A motion sensor rides on the front of a child's thigh cuff and must stay still against the cloth while the leg swings, yet come out by hand for washing. Design its holder, which is sewn to the cuff.

The sensor is a smooth case, 32 mm wide, 44.5 mm tall and 8 mm thick, of 15 g. Its lead is 2.2 mm thick and leaves the bottom face 14.5 mm to one side of the middle, straight down. Left and right legs use the same holder, so the lead may be on either side. The user needs a few millimetres of the case to pull on. There are ten to make each year.

An open-topped pocket holds a case this light without a fastener. It is 1 mm fabric, cut flat and folded into a front, two sides and a floor, so there is one piece to cut. Sides and a floor that end edge-on against the cuff leave nothing to sew through. Each side therefore has a 10 mm hem, turned outward along the cuff's curve, and the floor a 5 mm hem, turned down.

The inside is 32 mm wide and 8 mm deep, the sensor's own size. The cloth therefore grips the case, and the reading doesn't rattle. The folds have a 1 mm inside radius, which the case's rounded edges accept.

The sides are 38 mm high. With the case on the floor, 4.5 mm stand out at the top, enough for finger and thumb.

The floor is only 26 mm wide. That leaves a 3 mm opening at each bottom corner, where the 2.2 mm lead passes straight down. With an opening on both sides, one pattern serves both legs. But with every hem stitched down, each opening is closed all round, and the lead runs on into the trainer's wiring. The sensor then comes out of the pocket but not off the cuff, which can't go to the wash. The hem on the lead's side is therefore held by 10 mm hook-and-loop tape instead of stitches, so that it peels open and lets the lead out sideways. Both side hems get the soft half of the tape, so the holder stays the same for either leg; the hem away from the lead is stitched down through it. The hook half, 10 mm wide and 38 mm long, is asked of the cuff's designer, under the hem on the lead's side. The tape is a thin one, 1 mm when closed, and the sides are 1 mm shorter for it, or the pocket would be 9 mm deep and the case loose.

The part in CadQuery (millimetres):

```python
"""Sensor pocket."""

import math
import cadquery as cq

POCKET_T = 1
IMU = (32, 38, 8)
IMU_POCKET_H = 38
SIDE_HEM, FLOOR_HEM = 10, 5
TAPE_T = 1  # hook-and-loop tape under the side hems, closed
CUFF_R = 32  # of the cuff's face under the side hems, on average: 29 on the leg's outer side, 35 on its inner side


def pos(x, y):
    return cq.Location((x, y, 0))


def turn(angle):
    return cq.Location((0, 0, 0), (0, 0, 1), angle)


def advance(at, radius, length):
    return at * pos(0, radius) * turn(math.degrees(length / radius)) * pos(0, -radius) if radius else at * pos(length, 0)


def reaches(course):
    """Each straight and curve of a course: its start, its signed radius and its length."""
    at, found = course[0], []
    for step in course[1:]:
        radius, length = (math.copysign(*step), step[0] * math.radians(abs(step[1]))) if isinstance(step, tuple) else (0, step)
        found.append((at, radius, length))
        at = advance(at, radius, length)
    return found


def folded(course, width):
    """A plain band of cloth, folded along the course, with the middle of its width on z = 0."""

    def point(at, out):
        return (at * pos(0, out)).toTuple()[0][:2]

    found = reaches(course)
    end = advance(*found[-1])
    cloth = cq.Workplane("XY", origin=(0, 0, -width / 2)).moveTo(*point(course[0], -POCKET_T / 2))

    # one face of the cloth, from start to end
    for at, radius, length in found:
        b, c = [point(advance(at, radius, part * length), -POCKET_T / 2) for part in (0.5, 1)]
        cloth = cloth.threePointArc(b, c) if radius else cloth.lineTo(*c)

    # the cut edge at the end, then the other face, back to the start
    cloth = cloth.lineTo(*point(end, POCKET_T / 2))
    for at, radius, length in reversed(found):
        b, a = [point(advance(at, radius, part * length), POCKET_T / 2) for part in (0.5, 0)]
        cloth = cloth.threePointArc(b, a) if radius else cloth.lineTo(*a)

    return cloth.close().extrude(width)


FOLD_R = 1.5 * POCKET_T
IMU_WALL = IMU[2] - 2 * FOLD_R - TAPE_T + 0.3  # straight part of a side, with 0.3 more to reach the cuff, which curves away behind it
HEM_R, HEM_TURN = CUFF_R + TAPE_T + POCKET_T / 2, 82  # a side hem follows the cuff, which slopes 8 degrees at the fold
HEM_CURVE = (HEM_R, math.degrees(SIDE_HEM / HEM_R))
SIDE_START = pos(-IMU[0] / 2 - POCKET_T / 2, IMU_WALL + FOLD_R - IMU[2] - POCKET_T / 2) * turn(-90)
HEM_START = advance(advance(SIDE_START, -FOLD_R, -FOLD_R * math.radians(HEM_TURN)), HEM_R, -SIDE_HEM)
IMU_POCKET = [HEM_START, HEM_CURVE, (FOLD_R, -HEM_TURN), IMU_WALL, (FOLD_R, 90), IMU[0] + POCKET_T - 2 * FOLD_R, (FOLD_R, 90), IMU_WALL,
              (FOLD_R, -HEM_TURN), HEM_CURVE]
IMU_FLOOR_W = IMU[0] - 6
IMU_FLOOR = [pos(0, 0), 1, (FOLD_R, 90), IMU[2] - 2 * FOLD_R, (FOLD_R, -90), FLOOR_HEM]  # its hem lies flat on the cuff

floor = folded(IMU_FLOOR, IMU_FLOOR_W).val().moved(
    cq.Location((0, -IMU[2] - POCKET_T / 2, -IMU_POCKET_H / 2), (0, 1, 0), 90)
)
pocket = folded(IMU_POCKET, IMU_POCKET_H).union(cq.Workplane(obj=floor))

result = pocket
```
